Inside a robot's wrist, a small gearmotor drives a worm in line with it. The part asked for here joins the two shafts.

- Worm's end: a hexagon, 5.9 mm across flats, from 0 to 7 mm above the worm's shoulder.
- Motor's shaft: a hexagon, 5.96 mm across flats, from 7.5 to 14.2 mm, where a round collar of 8 mm begins.
- Torque: 2.4 Nm, about 3.2 at peak, in both directions.
- It turns in a hole of 14 mm and can't be reached once the motor is on, so it must go together blind.
- It may not push the shafts apart.
- Ten a year, in grease.

Both shafts end in nearly the same hexagon, so one sleeve with a 6 mm hexagon right through it drives both. It needs no set screw, which nobody could reach anyway: the motor's shaft drops into it from above.

The sleeve is 14 mm long. It covers the worm's whole hexagon and 6.5 mm of the motor's, and leaves 0.2 mm below the motor's collar. So it can't press on either shaft, and it can't wander off.

Outside it is 12 mm, which clears the hole by 1 mm all round and leaves 2.5 mm of steel over the hexagon's corners. Chamfers of 0.5 mm on the ends help it on.

It is turned from C45 bar and broached, then blackened. Aluminium would wear at the hexagon's edges as the drive reverses.

The model, in CadQuery:

```python
"""Wrist coupling."""

import math
import cadquery as cq

LEAD_IN = 0.5  # chamfer on the sleeve's ends, inside and out
SMALL_FLATS = 6

sleeve = cq.Workplane("XY").circle(12 / 2).extrude(14).edges("%CIRCLE").chamfer(LEAD_IN)
hexagon = cq.Workplane("XY").polygon(6, 2 * SMALL_FLATS / math.sqrt(3)).extrude(14)

# 45 degree cones that open the hexagon at both ends
mouth = SMALL_FLATS / 2 + LEAD_IN
bottom = cq.Solid.makeCone(mouth, 0, mouth)
top = cq.Solid.makeCone(mouth, 0, mouth, cq.Vector(0, 0, 14), cq.Vector(0, 0, -1))

result = sleeve.cut(hexagon).cut(cq.Workplane(obj=bottom)).cut(cq.Workplane(obj=top))
```
